This housing joins a robot's elbow to the drive that rolls its forearm. Datum: the roll axis, at the elbow's flat front face; x points toward the motor.

- Elbow face: M6 threads at 126 × 104 mm and two 6 mm dowels at y = ±57.5, all centred on x = 11.
- Hollow strain wave unit: body 86 mm, fixed by twelve M4 on 77; input shaft 38 mm. Its output, 110 mm across, lies 22 to 44 mm ahead of the fixing face and runs in a 110 × 122 × 7 seal. Twelve M4 screw heads turn with it: they stand 4 mm out of its back and reach 109 mm.
- Gears behind the unit: a wheel 56 mm over its teeth on the axis, and a pinion of 32 mm at x = 42, within 25 mm of the elbow face.
- The motor's plate closes the rear and must set the gears' distance. Four M5 screws hold it, at x = −33, y = ±37 and at x = 58, y = ±39; two motor screws end at its face, at x = 66.75, y = ±24.75.
- Gears and unit share grease, filled and drained through M8 × 1 ports.
- A 3 mm gauge blade zeroes the axis at the front rim.
- Load: 70 N m bending at the elbow face, 98 N m peak torque.

Bearing, seal and gears all depend on bores that share one axis, so the case is milled from solid 6061, with all bores done in two set-ups. The grease ports are then drilled and tapped from the sides.

From the front come the seal's seat of 122 mm, room for the output, and the 86 mm seat of the unit. An 8 mm web carries the unit, whose twelve screws enter from behind. That fixes the gear room at 86 mm: the M4 heads reach 84. The same bore centres the motor plate, so it also sets the gears' distance. A 40 mm pocket beside it clears the pinion by 4 mm.

The flange is 150 × 128 mm and 22 mm thick, which leaves metal for both grease ports in its edge. Bending of 70 N m over 104 mm puts under 0.7 kN on a pair of M6 screws.

The barrel is 127 mm across, only 2.5 mm outside the seal's seat. On one side it swells to a 69 mm radius, so that the gauge notch has flanks there.

The part in FreeCAD (millimetres):

```python
"""Roll case."""

import math
import FreeCAD as App
import Part
from FreeCAD import Vector

UP, DOWN, RIGHT, LEFT = Vector(0, 0, 1), Vector(0, 0, -1), Vector(1, 0, 0), Vector(-1, 0, 0)
PITCH = {3: 0.5, 4: 0.7, 5: 0.8, 6: 1, 8: 1.25, 10: 1.5, 12: 1.75, 16: 2}
CLEARANCE = {3: 3.4, 4: 4.5, 5: 5.5, 6: 6.6, 8: 9, 10: 11, 12: 13.5, 16: 18}
LEAD = 0.5  # lead-in of seats and pilots
DRILL_POINT = 140
NOTCH_W = 3  # each axis is zeroed with a stepped gauge blade laid in two notches that face each other across its joint


def polar(r, angle):
    return r * math.cos(math.radians(angle)), r * math.sin(math.radians(angle))


def ring(count, pcd, start=0):
    return [polar(pcd / 2, start + 360 * k / count) for k in range(count)]


def grid(width, height, x=0, y=0):
    return [(x + i * width / 2, y + j * height / 2) for i, j in ((-1, -1), (1, -1), (1, 1), (-1, 1))]


ROLL_MOTOR_PCD = 70
ROLL_FLANGE_W, ROLL_FLANGE_H, ROLL_FLANGE_R, ROLL_FLANGE_X = 150, 128, 22, 11
ROLL_BOLT_SPOTS, ROLL_DOWEL_SPOTS = grid(126, 104, 11), [(11, -57.5), (11, 57.5)]
ROLL_CASE_D, ROLL_CASE_L, ROLL_FLANGE_T = 127, 74, 22
GEAR_ROOM_D, GEAR_ROOM_L, PINION_ROOM_D, ROLL_UNIT_AT = 86, 26, 40, 34
GEAR_MODULE = 1
PINION_TEETH = 30
WHEEL_TEETH = 54
GEAR_CENTRES = GEAR_MODULE * (PINION_TEETH + WHEEL_TEETH) / 2
ROLL_UNIT_D = 86
ROLL_OUT_D = 110
ROLL_UNIT_SPOTS = ring(12, 77, 15)
ROLL_SEAL_D, ROLL_SEAL_W = 122, 7
ROLL_PLATE_SPOTS = [(-33, -37), (58, -39), (58, 39), (-33, 37)]
ROLL_MOTOR_SPOTS = [(GEAR_CENTRES + x, y) for x, y in ring(4, ROLL_MOTOR_PCD, 45)]
ROLL_ZERO_R = 69  # on its +x side the barrel swells to this radius, so that the zero notch has flanks outside the seal's seat


def seat(at, out, d, depth, lead=LEAD):
    """A machined round recess or bore under a face, with its lead-in."""
    r = d / 2
    if not lead:
        return Part.makeCylinder(r, depth, at, out * -1)
    mouth = Part.makeCone(r + lead, r, lead, at, out * -1)
    return mouth.fuse(Part.makeCylinder(r, depth - lead, at - out * lead, out * -1))


def through(spots, d, depth, z=0):
    """Plain holes that go up from height z."""
    return [Part.makeCylinder(d / 2, depth, Vector(x, y, z)) for x, y in spots]


def blind(spots, d, depth, core_d, deep):
    """Holes that go up from the rear. Threads are plain, at their major diameter; a blind hole ends in the drill's point."""
    core = core_d / 2
    bits = []
    for x, y in spots:
        parts = [Part.makeCone(core, 0, core / math.tan(math.radians(DRILL_POINT / 2)), Vector(x, y, deep))]
        if deep > depth:
            parts.append(Part.makeCylinder(core, deep - depth, Vector(x, y, depth)))
        bits.append(Part.makeCylinder(d / 2, depth, Vector(x, y, 0)).multiFuse(parts))
    return bits


def stadium(r, x0, x1, z):
    """A face round two circles of radius r, at x0 and x1."""
    a, b = Vector(x0, r, z), Vector(x0, -r, z)
    c, d = Vector(x1, -r, z), Vector(x1, r, z)
    return Part.Face(Part.Wire([
        Part.Arc(a, Vector(x0 - r, 0, z), b).toShape(),
        Part.LineSegment(b, c).toShape(),
        Part.Arc(c, Vector(x1 + r, 0, z), d).toShape(),
        Part.LineSegment(d, a).toShape(),
    ]))


# flange
flange = Part.makeBox(ROLL_FLANGE_W, ROLL_FLANGE_H, ROLL_FLANGE_T,
                      Vector(ROLL_FLANGE_X - ROLL_FLANGE_W / 2, -ROLL_FLANGE_H / 2, 0))
flange = flange.makeFillet(ROLL_FLANGE_R, [e for e in flange.Edges if e.BoundBox.ZLength > ROLL_FLANGE_T / 2])

# barrel
swell_r = (ROLL_CASE_D / math.sqrt(2) - ROLL_ZERO_R) / (math.sqrt(2) - 1)
swell_x = ROLL_ZERO_R - swell_r
x, y = polar(ROLL_CASE_D / 2, 45)
round_start, round_end = Vector(x, y, 0), Vector(x, -y, 0)
x, y = polar(swell_r, 45)
swell_start, swell_end = Vector(swell_x + x, -y, 0), Vector(swell_x + x, y, 0)
barrel = Part.Face(Part.Wire([
    Part.Arc(round_start, Vector(-ROLL_CASE_D / 2, 0, 0), round_end).toShape(),
    Part.LineSegment(round_end, swell_start).toShape(),
    Part.Arc(swell_start, Vector(ROLL_ZERO_R, 0, 0), swell_end).toShape(),
    Part.LineSegment(swell_end, round_start).toShape(),
])).extrude(Vector(0, 0, ROLL_CASE_L))

case = flange.fuse(barrel).removeSplitter()

out_at = ROLL_CASE_L - ROLL_SEAL_W
unit_top = out_at - 17
ROLL_CASE_SEATS = [
    seat(Vector(0, 0, ROLL_CASE_L), UP, ROLL_SEAL_D, ROLL_SEAL_W),
    seat(Vector(0, 0, out_at), UP, ROLL_OUT_D + 3, 17, 0),
    seat(Vector(0, 0, unit_top), UP, ROLL_UNIT_D, unit_top - ROLL_UNIT_AT),
    seat(Vector(0, 0, ROLL_UNIT_AT), UP, 46, ROLL_UNIT_AT - GEAR_ROOM_L, 0),
]
GEAR_ROOMS = [
    seat(Vector(0, 0, 0), DOWN, GEAR_ROOM_D, GEAR_ROOM_L),
    seat(Vector(GEAR_CENTRES, 0, 0), DOWN, PINION_ROOM_D, ROLL_FLANGE_T - 2, 0),
]
ROLL_NOTCH = stadium(NOTCH_W / 2, ROLL_SEAL_D / 2 + NOTCH_W, ROLL_ZERO_R + 3, ROLL_CASE_L).extrude(Vector(0, 0, -5))

ROLL_CASE_HOLES = [
    *through(ROLL_BOLT_SPOTS, CLEARANCE[6], ROLL_FLANGE_T),
    *blind(ROLL_DOWEL_SPOTS, 6, 9, 6 - 0.2, 9 + 1),  # reamed
    *blind(ROLL_PLATE_SPOTS, 5, 10, 5 - PITCH[5], 10 + 2 * PITCH[5]),  # tapped
    *through(ROLL_UNIT_SPOTS, CLEARANCE[4], ROLL_UNIT_AT - GEAR_ROOM_L, GEAR_ROOM_L),
    *blind(ROLL_MOTOR_SPOTS[::3], CLEARANCE[6], 2, CLEARANCE[6], 2),  # room for the tips of two motor screws
]
ROLL_GREASE_HOLES = [
    Part.makeCylinder(8 / 2, abs(x - wall) + 1, Vector(x, 0, ROLL_FLANGE_T / 2), inward)
    for x, wall, inward in (
        (ROLL_FLANGE_X + ROLL_FLANGE_W / 2, GEAR_CENTRES + PINION_ROOM_D / 2, LEFT),
        (ROLL_FLANGE_X - ROLL_FLANGE_W / 2, -GEAR_ROOM_D / 2, RIGHT),
    )
]

for tool in [*ROLL_CASE_SEATS, *GEAR_ROOMS, ROLL_NOTCH, *ROLL_CASE_HOLES, *ROLL_GREASE_HOLES]:
    case = case.cut(tool)

result = case.removeSplitter()
Part.show(result)
```
